On each hub of a tracked chair a steel sleeve carries the belt pulley outside the chassis wall. The housing holds the sleeve's bearings, and a swinging side plate pivots round its outside.

Datum: the wall's outer face on the hub's axis, outward positive.

- Wall: 10 mm thick, 94 mm bore, six M6 threads on a 112 mm circle, the first at 30°.
- Two sealed bearings, 55 × 80 × 13 mm, centred at −25.5 and +13 mm; a loose ring spaces their outer races.
- Pivot bush: 94 mm bore, from +16 to +24 mm, turning with 0.2 mm play. Its 106 mm flange, at the inner end, needs a stop 0.5 mm away.
- Loads: 1,150 N radial on the pulley, at +65 mm; at peak torque up to 5,100 N of chain pull on the sprocket, at −62 mm.
- A sprocket begins at −40 mm, and the sleeve's wider head at +28 mm.
- Dry, indoors; four a year.

At peak torque the chain loads the inner bearing with 5,100 × (62 + 13) / 38.5 = 9.9 kN. The two seats must also be in line, so both are one 80 mm bore, cut in a single chucking.

A lip of 73 mm bore stops the inner bearing. The spacing ring sets the outer one, and a circlip groove behind it holds the stack. The bearings therefore go in from one side.

I turn the housing from thick 6061-T6 tube. A 94 mm spigot, 0.04 mm under size, centres it in the wall. The 126 mm flange, 8 mm thick, takes six screws from outside.

Beyond the flange, a 100 mm shoulder ends at +15.5 mm as the bush's stop. The journal after it is 93.8 mm across and runs to +25 mm, so the whole bush is carried. Over the circlip groove, (93.8 − 83.5) / 2 = 5.2 mm of wall remains.

The part in FreeCAD (millimetres):

```python
"""Bearing housing."""

import math
import FreeCAD as App
import Part
from FreeCAD import Vector


def sin(degrees):
    return math.sin(math.radians(degrees))


def cos(degrees):
    return math.cos(math.radians(degrees))


def polar(radius, degrees, centre=(0, 0)):
    return (centre[0] + radius * cos(degrees), centre[1] + radius * sin(degrees))


def bolt_circle(diameter, count, first=0, centre=(0, 0)):
    return [polar(diameter / 2, first + 360 * k / count, centre) for k in range(count)]


CLEAR = {3: 3.4, 4: 4.5, 5: 5.5, 6: 6.6, 8: 9, 12: 13}
LEAD_IN = 0.5
SLIP = 0.04
OUTER_WALL_Y = 208
WALL_T = 10
HOUSING_Y, HOUSING_END = 183, 243
MAIN_BEARING = (55, 80, 13)  # 6911
MAIN_BEARING_Y = (186, 224.5)
INNER_PLATE_Y = 236
END_FLOAT = 0.5  # the gap between the pivot bush's flange and its stop
HOUSING_D, HOUSING_FLANGE_D, HOUSING_FLANGE_T, HOUSING_LIP_D = 94, 126, 8, 73
HOUSING_BOLTS = bolt_circle(112, 6, 30)
BUSH_D = 100
BUSH_FLANGE_T = 2
BUSH_PLAY = 0.2
CLIPS = {"55": (55, 52, 2), "35": (35, 33, 1.5), "80": (80, 83.5, 2.5), "35 for bore": (35, 37, 1.5)}  # DIN 471 and 472: seat, groove, thickness
CLIP_PLAY = 0.1


def profile(corners, zero=0):
    """A turned section as (radius, z), from corners (diameter, z) or (diameter, z, chamfer)."""
    points = [Vector(corner[0] / 2, 0, corner[1] - zero) for corner in corners]
    out = []
    for k, (point, corner) in enumerate(zip(points, corners)):
        if len(corner) > 2:
            for other in (points[k - 1], points[(k + 1) % len(points)]):
                side = other - point
                out.append(point + side * (corner[2] / side.Length))
        else:
            out.append(point)
    return out


WALL_FACE = OUTER_WALL_Y + WALL_T
MAIN_CLIP_Y = MAIN_BEARING_Y[1] + MAIN_BEARING[2]
BUSH_STOP = INNER_PLATE_Y - BUSH_FLANGE_T - END_FLOAT
HOUSING_GROOVE = (MAIN_CLIP_Y, MAIN_CLIP_Y + CLIPS["80"][2] + CLIP_PLAY)
HOUSING = profile([
    (HOUSING_LIP_D, HOUSING_Y, LEAD_IN), (HOUSING_D - SLIP, HOUSING_Y, 1), (HOUSING_D - SLIP, WALL_FACE), (HOUSING_FLANGE_D, WALL_FACE, LEAD_IN),
    (HOUSING_FLANGE_D, WALL_FACE + HOUSING_FLANGE_T, LEAD_IN), (BUSH_D, WALL_FACE + HOUSING_FLANGE_T), (BUSH_D, BUSH_STOP), (HOUSING_D - BUSH_PLAY, BUSH_STOP), (HOUSING_D - BUSH_PLAY, HOUSING_END, 1),
    (MAIN_BEARING[1], HOUSING_END, LEAD_IN), (MAIN_BEARING[1], HOUSING_GROOVE[1]), (CLIPS["80"][1], HOUSING_GROOVE[1]), (CLIPS["80"][1], HOUSING_GROOVE[0]),
    (MAIN_BEARING[1], HOUSING_GROOVE[0]), (MAIN_BEARING[1], MAIN_BEARING_Y[0]), (HOUSING_LIP_D, MAIN_BEARING_Y[0])], WALL_FACE)
HOUSING_HOLES = [Part.makeCylinder(CLEAR[6] / 2, HOUSING_FLANGE_T, Vector(x, y, 0)) for x, y in HOUSING_BOLTS]

section = Part.Face(Part.makePolygon(HOUSING + HOUSING[:1]))
part = section.revolve(Vector(0, 0, 0), Vector(0, 0, 1), 360)

result = part.cut(HOUSING_HOLES)
Part.show(result)
```
